Under the hub of a gimbal arm lie screws and cable plugs that a service technician must reach. Close that opening.

1. The hub has a seat 1 mm deep: a circle of 41.6 mm, with a straight way 15 mm wide running out of it towards the arm.
2. The opening inside the seat is 38.6 mm across, apart from two bosses.
3. Each boss has an M1.6 thread 3.5 mm deep, 17.3 mm left and right of the circle's centre.
4. Along the straight way another cover begins 23.3 mm from the centre.
5. A moving camera head passes 1.6 mm below the hub's face, so nothing may stand out.
6. It carries no load but its own weight and vibration. Outdoor use, 300 a year.

A flat lid without load needs no more than sheet. 5052-H32, 1 mm thick, fills the seat's depth and ends flush with the hub; laser cutting needs no tool. Anodising protects it.

The outline is a 41.2 mm disc with a tongue 14.6 mm wide, 0.2 mm inside the seat all round, so it drops in and lifts out easily. The disc rests on the 1.5 mm ledge round the opening. The tongue ends 23.0 mm from the centre, 0.3 mm short of the next cover.

Heads may not stand out, so the two 2 mm holes are countersunk to 3.6 mm for M1.6 screws. The countersink is 0.8 mm deep and leaves 0.2 mm of straight hole, which is thin but enough to hold a lid.

CAD program (CadQuery, mm):

```python
"""Hub cover. Over the yaw shaft's screws and the slip ring's plugs.

The origin is the circle's centre in the outer face; Z points into the hub, Y along the tongue.
YAW_Y, HUB_LOW and ARM_IN count from the camera head's centre instead.
"""

from math import cos, radians, sin
import cadquery as cq

YAW_Y = 12
SMALL_SINK = 3.6
HUB_LOW = 61.5
ARM_SLOPE = 41
ARM_IN = 69.5
SEAT_W = 15
SEAT_D = 41.6
SEAT_DEPTH = 1
HUB_BOLTS = 34.6
STRIP_T = SEAT_DEPTH
STRIP_GAP = 0.2
STRIP_HOLE = 2

MITRE = (ARM_IN - HUB_LOW * cos(radians(ARM_SLOPE))) / sin(radians(ARM_SLOPE))     # where the two covers meet

tongue = cq.Workplane("XY").box(
    SEAT_W - 2 * STRIP_GAP, MITRE - YAW_Y - STRIP_GAP, STRIP_T, centered=(True, False, False)
)

cover = (
    cq.Workplane("XY")
    .circle(SEAT_D / 2 - STRIP_GAP)
    .extrude(STRIP_T)
    .union(tongue)
    .faces("<Z")
    .workplane(origin=(0, 0, 0))
    .pushPoints([(HUB_BOLTS / 2, 0), (-HUB_BOLTS / 2, 0)])
    .cskHole(STRIP_HOLE, SMALL_SINK, 90)
)

result = cover
```
